Between a prosthetic thumb's base and its tip sits this segment. Datum: the root pin; X runs to the tip, Z to the palm side, Y along the pin. Both pins are 2 mm, 48 mm apart, and each joint bends 82°.

- Root fork: 15.5 mm wide inside. Its nose, 6.5 mm wide and centred on Y −1.6, fills the back up to Z −4.2 and ends at X 0, where it stops this segment when straight. A torsion spring, 7.4 mm across and 6.6 mm wide, sits around the pin on an arbor, centred on Y −1.6; one 11 mm leg bears on this segment.
- Outer tongue: 10.2 mm wide, 7 mm radius. Its tail is slotted from Y −3.5 to 0 for this segment's own nose, which stops it when straight.
- A link 1.2 mm thick with 4.4 mm eyes runs at Y 2.7, from X −3.6, Z 3.3 to X 44.4, Z −3.2. It starts on a 2 mm pin that crosses the whole root fork, and this segment's tongue must swing past that pin.
- A 0.6 mm tendon passes at Z 4.7 with up to 50 N.
- A rubber grip, 18 mm long, starts at X 9.

A 20 N push on the thumb's pad puts 1.7 N m on the root. Build 30 a year.

The root sees 1.7 N m and any sideways knock, so its tongue is the full 15 mm wide, with 0.25 mm of play on each side. The segment is PETG, 15 × 14 mm in section. It is printed on its back, with layers along its length, and its pin holes are drilled in a jig.

A 7 mm slot in the tongue takes the spring. The slot's round end, 4 mm in radius, centres the coil so that the pin finds its arbor. A groove seats the leg.

The link has a channel of its own, 1.6 mm wide, falling from the palm side at the root to the back at the outer joint. Its walls keep the link from bowing.

The tendon's duct begins and ends 9.3 mm from the pins, in lips of 2 mm radius. The outer fork is 10.7 mm wide inside, which leaves cheeks of 2.15 mm. The outer joint's pin is pressed into these; on the root pin the segment turns freely, in a 2.1 mm hole.

The part in build123d (millimetres):

```python
"""Thumb segment."""

import math
from functools import cache
from build123d import *

FINGER_W, FINGER_T, FINGER_R = 15, 14, 2.5
THUMB_FIRST = 48
TIP_ROUND, TIP_BACK = 2.4, 5
JOINT_R = FINGER_T / 2
JOINT_ROOM = JOINT_R + 0.3
SHOULDER = 4.2  # where a shoulder ends bluntly, on the back
TONGUE_W, SIDE_PLAY = 10.2, 0.5  # at a digit's root, where a sideways knock has its longest lever, the tongue is as wide as the finger
TONGUE_LEAD = 0.5  # chamfer that finds the fork
LINK_Y = 2.7
LINK_SLIT = 1.6
ROOT_CRANK, MIDDLE_CRANK, TAIL_CRANK = (4.9, 138), (4.1, 127), (4.8, -138)  # radius and angle: a link runs from a pin on a fork's palm side to one in the next tongue's tail
CRANK_ROOM = 1.25
CHANNEL_MOUTH, CHANNEL_END, CHANNEL_FLOOR = 5.8, 0.6, -6.3  # a link's way through its segment, which its eye can pass and whose walls keep it from bowing
LINK_IN, LINK_OUT = LINK_Y - LINK_SLIT / 2, LINK_Y + LINK_SLIT / 2
SLOT_W, CRADLE_R = 7, 4  # room in a digit's first tongue, beside the link; its round end centres the spring for its pin
SPRING_Y = LINK_IN - SLOT_W / 2
STOP_Z = -4.2  # the fork's nose, which the tongue's web meets when straight
PIN_TIGHT = round(25.4 * 5 / 64, 3)
PIN_FREE = 2.1
TENDON_D, DUCT_W, DUCT_FLOOR, LIP_R = 0.6, 2, 3.8, 2  # each duct's roof ends in a round lip, over which the tendon runs
FORK_LIP = JOINT_ROOM + LIP_R
ROOT_LIP, MIDDLE_LIP, END_LIP = FORK_LIP, 8, 5  # from the pin to the tongue's lip: the tendon's arm shrinks from joint to joint
BEAD_D = 4
BEAD_AT = 16.2
BEAD_Z = 0
SEAT_H, SEAT_END, SEAT_LEAD = 1.3, 12.5, 1.5  # seats of the spring's legs
WIRE = 0.65
COIL_D = 7.4
COIL_R = (COIL_D - WIRE) / 2
BAND_T, BAND_SINK, BAND_END = 1, 0.5, -3.5
WIDE_BAND = 18
FIRST_BAND_AT = 9
THUMB_RANGE = 82
HIGH = (Align.CENTER, Align.CENTER, Align.MAX)
CUT = Mode.SUBTRACT


def frame(origin, x, z):
    return Location(Plane(origin, x_dir=x, z_dir=z))


def down(x, y, z):
    return frame((x, y, z), (1, 0, 0), (0, 0, -1))


def rearward(x, y, z):
    return frame((x, y, z), (1, 0, 0), (0, 1, 0))


def forward(x, y, z):
    return frame((x, y, z), (1, 0, 0), (0, -1, 0))


def block(x0, x1, y0, y1, z0, z1, mode=Mode.ADD):
    with Locations(((x0 + x1) / 2, (y0 + y1) / 2, (z0 + z1) / 2)):
        Box(abs(x1 - x0), abs(y1 - y0), abs(z1 - z0), mode=mode)


def patch(x0, x1, y0, y1, mode=Mode.ADD):
    with Locations(((x0 + x1) / 2, (y0 + y1) / 2)):
        Rectangle(abs(x1 - x0), abs(y1 - y0), mode=mode)


def bore(seats, d, depth, lead=0.0):
    """Holes down from the seats, with a lead-in."""
    with Locations(*seats):
        Cylinder(d / 2, depth, align=HIGH, mode=CUT)
        if lead:
            Cone(d / 2, d / 2 + lead, lead, align=HIGH, mode=CUT)


def bend_room(bend, side):
    """The palm side of a joint, up to where the other segment's face lies at the end of its bend: that is its stop."""
    face = [(Rot(0, -bend, 0) * Pos(along, 0, JOINT_R)).position for along in (0, 20)]
    corners = [(0, 0), (side * 20, 0), *((side * p.X, p.Z) for p in reversed(face))]
    Polygon(*corners[::side], align=None)


def polar(radius, angle):
    """A place in a joint's plane, so far from its pin."""
    return Pos(radius * math.cos(math.radians(angle)), 0, radius * math.sin(math.radians(angle)))


def layer(sketch, y0, y1, mode=Mode.ADD):
    """A sketch in the joint's plane, extruded along the pin."""
    extrude(Pos(0, y0, 0) * sketch, amount=abs(y1 - y0), dir=(0, y1 - y0, 0), mode=mode)


@cache
def fork_room(bend, side=0):
    """What is taken from the end of a segment to make a fork round its pin, for a tongue that bends so far.
    A link ends on that side of the tongue, and the nose stands on the other; at a digit's root there is none, and a spring instead."""
    floor = -COIL_R - WIRE / 2
    nose, slot = (-side * LINK_OUT / 2, LINK_OUT) if side else (SPRING_Y, SLOT_W)
    with BuildPart() as room:
        with BuildSketch(Plane.XZ):
            Circle(JOINT_ROOM)
            bend_room(bend, 1)
            patch(-JOINT_ROOM, 14, JOINT_R, 16)
            patch(-SHOULDER, 14, -JOINT_ROOM, 0)
        extrude(amount=((TONGUE_W if side else FINGER_W) + SIDE_PLAY) / 2, both=True)
        block(-JOINT_ROOM, 0, nose - (slot - SIDE_PLAY) / 2, nose + (slot - SIDE_PLAY) / 2, -JOINT_ROOM, STOP_Z, CUT)
        if side:
            block(-JOINT_ROOM, 0, -LINK_OUT, LINK_OUT, 0, JOINT_R)
        else:
            with BuildSketch(Plane.XZ, mode=Mode.PRIVATE) as seat:
                patch(-JOINT_ROOM, 0, 0, JOINT_R)
                patch(-SEAT_END, 0, floor, floor + SEAT_H)
                Polygon((-JOINT_ROOM - SEAT_LEAD, floor + SEAT_H), (0, floor + SEAT_H), (0, 0), (SEAT_LEAD - JOINT_ROOM, floor + SEAT_H + SEAT_LEAD), align=None)
            layer(seat.sketch, LINK_IN, LINK_IN - SLOT_W)
    return room.part


@cache
def tongue_room(lip, bend, side, crank):
    """What is taken from the root of a segment to leave a tongue, with a slit for the link that ends on that side, or a slot for the spring.
    Its notch swings past the pin on which the next link begins."""
    floor, mouth, tongue = -COIL_R - WIRE / 2, lip - LIP_R, TONGUE_W if side else FINGER_W
    with BuildPart() as room:
        with BuildSketch(Plane.XZ):
            Circle(JOINT_ROOM)
            bend_room(bend, -1)
            patch(-9, SHOULDER, -9, 0)
        extrude(amount=FINGER_W, both=True)
        block(-25, 25, -tongue / 2, tongue / 2, -25, 25, CUT)
        block(-9, mouth, -LINK_OUT, LINK_OUT, DUCT_FLOOR, 9)
        if side:
            block(-9, 0, side * LINK_IN, side * LINK_OUT, -9, 9)
            block(-9, 0, 0, -side * LINK_OUT, -9, 9)
            with BuildSketch(Plane.YZ):
                Polygon((tongue / 2, JOINT_R - TONGUE_LEAD), (tongue / 2, JOINT_ROOM), (tongue / 2 - TONGUE_LEAD - JOINT_ROOM + JOINT_R, JOINT_ROOM), align=None)
                mirror(about=Plane.YZ)
            revolve(axis=Axis((0, 0, 0), (0, -1, 0)), revolution_arc=180)
        else:
            with BuildSketch(Plane.XZ, mode=Mode.PRIVATE) as cradle:
                Circle(CRADLE_R)
                patch(-9, 0, -9, 9)
                patch(0, CRADLE_R, 0, 9)
            layer(cradle.sketch, LINK_IN, LINK_IN - SLOT_W)
            block(0, SEAT_END, LINK_IN - SLOT_W, SPRING_Y, floor, floor + SEAT_H)
        if crank:
            start, end = (polar(crank[0], crank[1] - turn).position for turn in (0, bend))
            with BuildSketch(Plane.XZ):
                patch(-9, end.X + CRANK_ROOM, min(start.Z, end.Z) - CRANK_ROOM, 9)
                Circle(crank[0] - CRANK_ROOM, mode=CUT)
            extrude(amount=tongue / 2, both=True)
    return room.part


def link_channel(length, side):
    """It falls from the palm side of one joint to the back of the next."""
    with BuildSketch(Plane.XZ, mode=Mode.PRIVATE) as channel:
        Polygon((-9, 9), (-9, 0), (0, 0), (length - SHOULDER, CHANNEL_FLOOR), (length, CHANNEL_FLOOR), (length, CHANNEL_END),
                (length - CHANNEL_MOUTH, CHANNEL_END), (CHANNEL_MOUTH, CHANNEL_MOUTH), (CHANNEL_MOUTH, 9), align=None)
    layer(channel.sketch, side * LINK_IN, side * LINK_OUT, CUT)


def tail_seat(side):
    """Where a link's pin enters the tail of a tongue."""
    return polar(*TAIL_CRANK) * (rearward if side > 0 else forward)(0, side * TONGUE_W / 2, 0)


@cache
def duct(start, end, anchor=False):
    """The tendon's way under a roof from one round lip to the next; at an anchor it turns toward the back, round a lip of the floor."""
    roof = JOINT_R - LIP_R
    with BuildPart() as way:
        with BuildSketch(Plane.XZ):
            patch(start - LIP_R - 1, end + (DUCT_W / 2 if anchor else LIP_R + 1), DUCT_FLOOR, JOINT_R)
            patch(start, end + anchor * DUCT_W, roof, JOINT_R, CUT)
            with Locations((start, JOINT_R), *([] if anchor else [(end, JOINT_R)])):
                Circle(LIP_R, mode=CUT)
            if anchor:
                turn = (end - TENDON_D / 2 - LIP_R, DUCT_FLOOR - LIP_R)
                patch(turn[0], end + DUCT_W / 2, turn[1], DUCT_FLOOR)
                with Locations(turn):
                    Circle(LIP_R, mode=CUT)
                patch(turn[0] + LIP_R, end + DUCT_W / 2, BEAD_Z, turn[1])
        extrude(amount=DUCT_W / 2, both=True)
    return way.part


def pin_hole(place, d, width):
    bore([place * rearward(0, width / 2, 0), place * forward(0, -width / 2, 0)], d, width, 0.3)


def band_section(outside):
    with BuildSketch(Plane.YZ) as section:
        RectangleRounded(FINGER_W + 2 * outside, FINGER_T + 2 * outside, FINGER_R + outside)
        RectangleRounded(FINGER_W - 2 * BAND_SINK, FINGER_T - 2 * BAND_SINK, FINGER_R - BAND_SINK, mode=CUT)
        patch(-FINGER_W, FINGER_W, -FINGER_T, BAND_END, CUT)
    return section.sketch


LIPS, CRANKS, LINK_SIDES = (ROOT_LIP, MIDDLE_LIP, END_LIP), (ROOT_CRANK, MIDDLE_CRANK), (0, 1, -1)  # by joint, from a digit's root
joint = 0
length = THUMB_FIRST
bend = THUMB_RANGE
fork_bend = THUMB_RANGE
band = WIDE_BAND
band_at = FIRST_BAND_AT
fork_link = False

tip, lip, link = not fork_bend, LIPS[joint], LINK_SIDES[joint]
with BuildPart() as segment:
    with BuildSketch(Plane.YZ.offset(-JOINT_R)):
        RectangleRounded(FINGER_W, FINGER_T, FINGER_R)
    extrude(amount=length + (JOINT_R if tip else 2 * JOINT_R))
    if tip:
        fillet(segment.faces().sort_by(Axis.X)[-1].edges(), TIP_ROUND)
    with BuildSketch(Plane.XZ) as side:
        patch(0, length + tip, -JOINT_R, JOINT_R)
        if tip:
            chamfer(side.vertices().group_by(Axis.X)[-1].sort_by(Axis.Y)[0], TIP_BACK + 1)
            fillet(side.vertices().group_by(Axis.X)[-1].sort_by(Axis.Y)[0], 6)
        with Locations((0, 0), *([] if tip else [(length, 0)])):
            Circle(JOINT_R)
    extrude(amount=FINGER_W, both=True, mode=Mode.INTERSECT)
    add(tongue_room(lip, bend, link, None if tip else CRANKS[joint]), mode=CUT)
    pin_hole(Pos(), PIN_FREE, TONGUE_W if link else FINGER_W)
    if link:
        bore([tail_seat(link)], PIN_TIGHT, TONGUE_W / 2, 0.3)
    if tip:
        add(duct(lip, BEAD_AT, anchor=True), mode=CUT)
        bore([down(BEAD_AT, 0, -JOINT_R)], BEAD_D + 0.3, JOINT_R + BEAD_Z, 0.3)
    else:
        fork = Pos(length, 0, 0)
        add([duct(lip, length - FORK_LIP), fork * fork_room(fork_bend, LINK_SIDES[joint + 1])], mode=CUT)
        link_channel(length, LINK_SIDES[joint + 1])
        pin_hole(fork, PIN_TIGHT, FINGER_W)
        if fork_link:
            pin_hole(fork * polar(*MIDDLE_CRANK), PIN_TIGHT, FINGER_W)
    if band:
        extrude(Pos(band_at - 0.1, 0, 0) * band_section(BAND_T), amount=band + 0.2, dir=(1, 0, 0), mode=CUT)

result = segment.part
```
